- Makes the suction of a small battery vacuum cleaner: at least 1,000 Pa at 16,000 rpm.
- Datum: the motor's mounting face, on the shaft's axis; heights toward the inlet, in mm.
- Shaft: 2 across, ends at 10. From 2.4 upward it has a flat, 0.5 from the axis.
- Housing floor at 2.0. Two screw heads stand on it, 8.5 from the axis and 2.1 high.
- Housing cover at 12.0, with a round inlet of 24 on the axis.
- Side wall: a spiral, 28.4 from the axis at its nearest. The air turns clockwise seen from the inlet.
- Torque available: 8 mN m.
- Air arrives filtered, at room temperature.
- Quiet running matters, so balance does too.
- 100,000 a year.

Pressure sets the diameter. At 52 mm and 16,000 rpm the tip runs at 44 m/s, and half of 1.2 x 44² is about 1,150 Pa. It leaves 2.4 to the spiral at its nearest.

Nine blades curve backward, against the clockwise rotation. They take less torque at high flow than radial ones, which suits a small motor. They start 10.5 from the axis, just inside the inlet's edge.

The wheel is open toward the cover, with a gap of 0.5 that serves as its front wall. A closed wheel would leak less but needs a second piece and a weld. Open, it leaves a simple mould in one pull, which also helps balance.

The back plate, 1.3 thick, starts at 4.7 and so clears the screw heads by 0.6. The hub reaches down to 2.4 to use the whole flat; retaining compound holds it.

For quiet running, each wheel is balanced on its own shaft. The bore is 0.05 wider than the shaft, so the wheel can set 0.025 off centre. With its 6 g that makes 0.15 g mm, over six times what G6.3, the usual grade for fans, allows at 16,000 rpm: 6.3 / 1,676 = 0.004 mm, or 0.02 g mm. So each wheel is balanced to 0.02 g mm once the compound has cured, by taking plastic off the back plate's rim; about 6 mg there makes up for the play. The wheel hides the motor's screws, so this is done in the housing, before its cover goes on. A 3 mm cutter centred on the rim's edge, between two blades, takes off those 6 mg in one half-round notch and stays 0.9 clear of the spiral; the chips are sucked away. The program draws the rim whole, as moulded.

Glass-filled PA6 keeps the blades stiff. Spinning loads it with about 1,360 x 44² = 2.6 MPa.

CAD program (CadQuery, mm):

```python
"""Impeller."""

import math
import cadquery as cq

DRAFT = 0.6
MOTOR_SHAFT = 2
MOTOR_FLAT = 0.5
BOND = 0.05
IMPELLER_D = 52
BLADES = 9
VOLUTE_Z, VOLUTE_TOP = 38.5, 50.5


def polar(r, degrees):
    return r * math.cos(math.radians(degrees)), r * math.sin(math.radians(degrees))


def d_shaft(plane, play=0):
    """The section of a motor shaft's end."""
    radius, flat = (MOTOR_SHAFT + play) / 2, MOTOR_FLAT + play / 2
    half = math.sqrt(radius**2 - flat**2)
    return plane.moveTo(flat, half).threePointArc((-radius, 0), (flat, -half)).close()


r, plate, tip = IMPELLER_D / 2, 4.7, VOLUTE_TOP - VOLUTE_Z - 0.5

# as moulded; once bonded to its shaft, each is balanced to 0.02 g mm by notches in the back plate's rim
impeller = (
    cq.Workplane("XZ")
    .polyline([(0, 2.4), (2.9, 2.4), (3, plate), (r, plate), (r, plate + 1.3), (4.5, plate + 1.3), (2.8, plate + 2.5), (2.6, 10), (0, 10)])
    .close()
    .revolve(360, (0, 0, 0), (0, 1, 0))
)

sweep = [(10.5, 0), (18, 29), (r - 0.4, 50)]  # backward curved
sides = [[polar(radius, a + side * math.degrees(0.75 / radius) * 1.3) for radius, a in sweep] for side in (-1, 1)]
blade = (
    cq.Workplane("XY", origin=(0, 0, plate + 1.3))
    .moveTo(*sides[0][0])
    .threePointArc(sides[0][1], sides[0][2])
    .lineTo(*sides[1][2])
    .threePointArc(sides[1][1], sides[1][0])
    .close()
    .extrude(tip - plate - 1.3, taper=DRAFT)
)
for k in range(BLADES):
    impeller = impeller.union(blade.rotate((0, 0, 0), (0, 0, 1), k * 360 / BLADES))

impeller = impeller.cut(d_shaft(cq.Workplane("XY", origin=(0, 0, 2.4)), BOND).extrude(10 - 2.4))

result = impeller
```
